This is the fixed upright of a hand-guided lifting arm. It stands on a 16 mm foot plate, whose top face is the datum. Four ribs, 10 mm thick and 322 mm high, brace it on the diagonals. On top sits a flange with a socket 160 mm across and 6 mm deep. The socket's floor is 1,055 mm above the datum and has a 146 mm hole through it.

The arm above turns without end and puts a bending moment of 4 kN m on the upright, so every side is pulled and pushed in turn, many times a day. It works indoors, and an air hose is strapped to its outside. We need 120 a year.

The socket asks for a round tube of 159 mm, a stock size, with 1 mm of play for fitting up. A round section is also equally strong whichever way the arm points.

The wall is the real choice. At 7.5 mm the section modulus is 129 cm³ and 4 kN m gives 31 MPa. Because the arm slews, that becomes a swing of 62 MPa at the end welds, where fatigue would start. A 5 mm wall would carry the load too, at 44 MPa, but with a swing of 89 MPa in the same welds. I take the thicker one, in S355.

The piece is sawn square to 1,055 mm and needs nothing more. Its end bears on the socket's floor, which sets the height. There are no holes in it; the hose is strapped round the outside.

The part in OpenSCAD (millimetres):

```openscad
// Column.

$fn = 192;

BASE_T = 16;
POST_D = 159;
COLUMN_WALL = 7.5;
SLEW_Z = 1085;
SLEW_FLANGE_T = 20;
SLEW_SOCKET_DEPTH = 6;
SLEW_SHOULDER = SLEW_FLANGE_T - SLEW_SOCKET_DEPTH;
length = SLEW_Z - SLEW_SHOULDER - BASE_T;
thickness = COLUMN_WALL;

module tube() {
    linear_extrude(height = length)
        difference() {
            circle(r = POST_D / 2);
            circle(r = POST_D / 2 - thickness);
        }
}

tube();
```
